- Drives and carries one wheel of a 65 kg robot, so that the gearhead only turns it.
- Datum: the gearhead's flange, distances outward (mm).
- Gearhead shaft: 17 diameter as far as 4, then 14 to its end at 25. Its key is 5 wide, from 7 to 23.
- Two 6004 bearings (20 bore) at 31 to 43 and 56 to 68. Spacers and an end screw clamp their inner rings together with the wheel.
- Wheel: aluminium hub, 20 bore, from 73 to 96; tread centred at 82. Key 6 x 6 x 16, centred at 84. An M8 screw with a washer holds it.
- An M4 set screw secures the gearhead shaft. It can be reached only at 15.
- Torque: 6 N m steady, 15 N m peak, both ways. Load: up to 640 N on the tread.
- The surrounding bore is 50 as far as 24, then at least 36 up to the first bearing.
- 80 a year.

The wheel overhangs its outer bearing by 20 mm, so 640 N bends the 20 mm section by 12.8 N m, or 16 MPa. The bearings set the diameter, then, and strength is ample. C45 is chosen for the keys and the ground seat.

The inner end is a 26 mm collar from 5 to 31. It holds a 14 mm socket, 22 mm deep, and its outer face is the shoulder for the first bearing. A slot open at the end takes the gearhead's key, so the axle slides straight on. The M4 thread lies at 15, a quarter turn from the slot.

The bearing seat is ground to 20.01 mm for a light press. Beyond it the axle drops to 19.97 mm, so bearings and wheel pass easily.

At 15 N m the wheel key presses with 1,500 N on 10 x 2.5 mm of the hub: 60 MPa, which aluminium stands. The axle ends 1 mm inside the wheel's face, so the washer clamps the stack and not the axle.

The model, in CadQuery:

```python
"""Axle. Z runs outward along it; the gearhead's flange lies at Z = 143."""

import cadquery as cq

TRACK = 450
TYRE_W = 28
WHEEL_OUT = (TRACK + TYRE_W) / 2
ARM_IN = 143
GEAR_SHAFT = 14
GEAR_KEY = 5
BEARING_6004, BEARING_YS = (20, 42, 12), (174, 199)
BEARING_OUT = BEARING_YS[1] + BEARING_6004[2]
KEY, KEY_L, KEY_Y, KEY_DEPTH = 6, 16, 227, 3.5  # DIN 6885 A
EDGE = 0.5  # lead-in chamfer
AXLE = [(26, ARM_IN + 5, BEARING_YS[0]), (20.01, BEARING_YS[0], BEARING_OUT), (19.97, BEARING_OUT, WHEEL_OUT - 1)]
AXLE_BORE, AXLE_SLOT, AXLE_SCREW_Y = 22, 19, 158


def lathe_section():
    """Radius and height along half the section of the turned piece, with its lead-ins."""
    collar, bearing, wheel = (d / 2 for d, _, _ in AXLE)
    return [
        (0, start),
        (collar - EDGE, start),
        (collar, start + EDGE),
        (collar, BEARING_YS[0] - EDGE),
        (collar - EDGE, BEARING_YS[0]),
        (bearing, BEARING_YS[0]),
        (bearing, BEARING_OUT),
        (wheel, BEARING_OUT + EDGE),
        (wheel, end - EDGE),
        (wheel - EDGE, end),
        (0, end),
    ]


def key_seat(x, z, length, width):
    """A slot along the axle, cut outward from its floor at x."""
    return cq.Workplane("YZ", origin=(x, 0, z)).slot2D(length, width, 90).extrude(10)


start, end = AXLE[0][1], AXLE[-1][2]

gear_bore = cq.Workplane("XY", origin=(0, 0, start)).circle(GEAR_SHAFT / 2).extrude(AXLE_BORE)
end_bore = cq.Workplane("XY", origin=(0, 0, end - 15)).circle(8 / 2).extrude(15)
screw_hole = cq.Workplane("XZ", origin=(0, AXLE[0][0] / 2, AXLE_SCREW_Y)).circle(4 / 2).extrude(8)

result = (
    cq.Workplane("XZ")
    .polyline(lathe_section())
    .close()
    .revolve(360, (0, 0), (0, 1))
    .rotate((0, 0, 0), (0, 0, 1), 180)
    .cut(gear_bore)
    .faces("<Z")
    .edges(cq.selectors.RadiusNthSelector(0))
    .chamfer(EDGE)
    .cut(end_bore)
    .cut(screw_hole)
    # the wheel's key seat and the slot for the gearhead's key
    .cut(key_seat(10 - KEY_DEPTH, KEY_Y, KEY_L, KEY - 0.03))
    .cut(key_seat(GEAR_SHAFT / 2 - 1, start + AXLE_SLOT / 2 - 2, AXLE_SLOT + 4, GEAR_KEY + 0.04))
)
```
